Two joints of a laboratory electrode arm have their friction set by hand, each with one of these knobs. That makes 16,000 a year.

The knob turns a bought M3 × 40 hexagon bolt, whose head is 5.5 mm across flats and 2 mm high. It presses on a steel washer, 7 mm across, with disc springs behind it. Measured from the washer's outer face, the threaded insert on the joint's far side ends at 35.5 mm in one joint and 35.3 mm in the other. The bolt should fill the insert and stick out by no more than 0.5 mm.

The springs are set to 250 N, which takes about 150 N mm at the knob. Users turn it by half a turn at a time, with thumb and finger, often wet. The force stays on for years and must not slacken. The knob must never spin on its bolt.

A steel bolt gives the thread, and the plastic only has to grip it and be gripped. The knob is therefore injection moulded over the bolt's head, whose six flats lock it against turning. Glass-filled nylon resists creep under the lasting load.

The head's underside lies 4.5 mm above the knob's end face, so 40 − 4.5 = 35.5 mm of bolt projects. That fills either insert and sticks out by 0.2 mm at most.

The plastic between head and washer carries the springs' force. The head bears on about 19 mm², which gives 250 / 19 = 13 MPa. A neck tapering from 9 to 8.7 mm surrounds the shank there and covers the whole 7 mm washer.

The grip is 18 mm across and 4.5 mm thick, with four notches 2 mm deep for wet fingers. At that width 150 N mm needs only 150 / 18 = 8 N from thumb and finger each. Two millimetres of plastic cover the bolt's head.

CAD program (FreeCAD, mm):

```python
"""Knob."""

import math

import FreeCAD as App
import Part
from FreeCAD import Vector

DRAFT = 1
PIN_D = 3
KNOB_D, KNOB_T, NECK_D, NECK_L = 18, 4.5, 9, 4
STUD_L = 40
NUT_AF = 5.5
STUD_SEAT = 4.5


def make_stud():
    """DIN 931 M3 bolt, its origin under the head."""
    r = NUT_AF / 2 / math.cos(math.radians(30))
    corners = [
        Vector(r * math.cos(math.radians(a)), r * math.sin(math.radians(a)), 0)
        for a in range(0, 360, 60)
    ]
    head = Part.Face(Part.makePolygon(corners + corners[:1])).extrude(Vector(0, 0, 2))
    shank = Part.makeCylinder(PIN_D / 2, STUD_L, Vector(0, 0, -STUD_L))
    return head.fuse(shank).removeSplitter()


# The grip narrows towards the top, so its four scallops widen
inset = KNOB_T * math.tan(math.radians(DRAFT))
knob = Part.makeCone(KNOB_D / 2, KNOB_D / 2 - inset, KNOB_T, Vector(0, 0, NECK_L))
scallop = Part.makeCone(2, 2 + inset, KNOB_T, Vector(KNOB_D / 2, 0, NECK_L))
for i in range(4):
    knob = knob.cut(scallop.rotated(Vector(0, 0, 0), Vector(0, 0, 1), 90 * i))
knob = knob.rotated(Vector(0, 0, 0), Vector(0, 0, 1), 20)

top = NECK_L + KNOB_T
knob = knob.makeFillet(0.5, [e for e in knob.Edges if e.CenterOfMass.z > top - 0.01])

neck = Part.makeCone(NECK_D / 2 - 0.15, NECK_D / 2, NECK_L)
knob = knob.fuse(neck).removeSplitter()
knob = knob.cut(make_stud().translated(Vector(0, 0, STUD_SEAT)))

result = knob
Part.show(result)
```
